Design the inboard half of the hinge that lets a drone's arm fold 90° down. The datum is the joint face, on the arm's axis.

- Inboard: a 40 mm tube, with cables passing through to the other half.
- Hinge: an 8 mm shoulder bolt, shoulder 25 mm long, M6 nut on a 12 mm washer, 34 mm below the axis at the joint face.
- Outboard half: a 45 mm sleeve that ends at the joint face, and under it a tongue 17.9 mm wide over its friction facings, knuckle radius 8 mm. Its heel lies 8.2 mm from the pin and must land on a stop at 90°.
- Latch: a 6 mm thick hook from the other half grips a 4 mm cross pin, 16 mm long, 13 mm inboard and 30 mm above the axis. Its nose reaches down to 26.5 mm.

Lift of 190 N acts 535 mm outboard and closes the joint. The hanging arm weighs about 10 N m on the hinge. Tightening the nut must create friction that holds it at any angle. Outdoor use, with chemicals; 600 a year.

The lift moment is 190 x 0.535 = 102 N m. It presses the tops of the end faces together, 56.5 mm above the pin, so the pin sees about 1.8 kN. I mill the fork from a 6061-T6 block, which gives the seat, slot and bores their true relation.

The slot is 18 mm wide, leaving the tongue 0.1 mm of play. The fork is 26 mm wide, 1 mm more than the bolt's shoulder, so the nut squeezes the cheeks and not the shoulder. At 4 mm the cheeks are thin enough to close on the facings. Beside the pin, 1,800 N over 64 mm² is 28 MPa.

The slot's floor lies 8.2 mm behind the joint face and is the 90° stop.

The tube is glued and riveted in a 40.2 mm seat, 58 mm deep. A 35 mm cable way has a 1.5 mm chamfer where the leads bend. On top, a lug with a 6.4 mm slot holds the catch pin.

The part in build123d (millimetres):

```python
"""Fold fork."""

from build123d import *

SLEEVE_D, SLEEVE_L, SLEEVE_BORE, SLEEVE_STOP, SLEEVE_WAY = 45, 66, 40.2, 8, 35
WAY_EDGE = 1.5  # the leads bend over it when the arm is folded
RIVET_X, RIVET_HOLE = (22, 48), 4.1
PIN_Z = -34
PIN_D = 8
FORK_W = 26
PRESS = 0.02
KNUCKLE_R, FORK_BACK, FORK_SLOT_TOP, CUTTER_R, RIB_ROOT_R, LUG_ROOT_R = 8, 24, -23, 3, 6.2, 8.2
TONGUE_HEEL = 8.2
FORK_SLOT = 18
FOLD_STOP_Z = -50
LATCH_Z = 30
CATCH_X = -13
LATCH_PIN_D = 4
LATCH_PIN_L = 16
LATCH_SLOT = 6.4
LATCH_FLOOR = 24
LATCH_CHEEK_TOP = 36
CATCH_LUG = (-FORK_BACK, 0)
LOW = (Align.CENTER, Align.CENTER, Align.MIN)
X = Vector(1, 0, 0)
Y = Vector(0, 1, 0)
CUT = Mode.SUBTRACT


def rod(at, along, d, length, mode=Mode.ADD):
    with Locations(Plane(origin=at, z_dir=along)):
        Cylinder(d / 2, length, align=LOW, mode=mode)


def through(at, along, d, length=100):
    with Locations(Plane(origin=at, z_dir=along)):
        Cylinder(d / 2, length, mode=CUT)


def countersink(at, along, d, size):
    with Locations(Plane(origin=at, z_dir=along)):
        Cone(d / 2 + size, d / 2, size, align=LOW, mode=CUT)


def block(xs, ys, zs, mode=Mode.ADD):
    with Locations((sum(xs) / 2, sum(ys) / 2, sum(zs) / 2)):
        Box(xs[1] - xs[0], ys[1] - ys[0], zs[1] - zs[0], mode=mode)


def about(size):
    return -size / 2, size / 2


def fold_rib(xs, width, z):
    """A lug along the sleeve, out to z, with the cutter's radius at its roots."""
    with BuildSketch(Plane.YZ.offset(xs[0])) as section:
        Circle(SLEEVE_D / 2)
        with Locations((0, z / 2)):
            Rectangle(width, abs(z))
        fillet([v for v in section.vertices() if abs(abs(v.X) - width / 2) < 1e-6 and abs(v.Y) < abs(z) - 1], RIB_ROOT_R if z < 0 else LUG_ROOT_R)
    extrude(section.sketch, xs[1] - xs[0])


def fold_bores(way):
    """The tube's seat and its rivet holes; way is the side of the joint face that the sleeve lies on."""
    through((0, 0, 0), X, SLEEVE_WAY, 4 * SLEEVE_STOP)
    rod((way * SLEEVE_STOP, 0, 0), X * way, SLEEVE_BORE, SLEEVE_L, CUT)
    countersink((way * SLEEVE_L, 0, 0), X * -way, SLEEVE_BORE, 0.5)
    countersink((0, 0, 0), X * way, SLEEVE_WAY, WAY_EDGE)
    for x in RIVET_X:
        through((way * x, 0, 0), Y, RIVET_HOLE)


def latch_way(xs, pin_x):
    block((xs[0] - 1, xs[1] + 1), about(LATCH_SLOT), (LATCH_FLOOR, LATCH_CHEEK_TOP), CUT)
    through((pin_x, 0, LATCH_Z), Y, LATCH_PIN_D - PRESS)


with BuildPart() as fork:
    rod((0, 0, 0), -X, SLEEVE_D, SLEEVE_L)
    fold_rib((-FORK_BACK, 0), FORK_W, FOLD_STOP_Z)
    fold_rib(CATCH_LUG, LATCH_PIN_L, LATCH_CHEEK_TOP)
    rod((0, -FORK_W / 2, PIN_Z), Y, 2 * KNUCKLE_R, FORK_W)
    with BuildSketch(Plane.YZ.offset(-TONGUE_HEEL)):  # the slot's floor is the stop of the folded arm
        with Locations((0, FORK_SLOT_TOP - 15)):
            RectangleRounded(FORK_SLOT, 30, CUTTER_R)
    extrude(amount=2 * TONGUE_HEEL, mode=CUT)
    through((0, 0, PIN_Z), Y, PIN_D)
    latch_way(CATCH_LUG, CATCH_X)
    fold_bores(-1)

result = fork.part
```
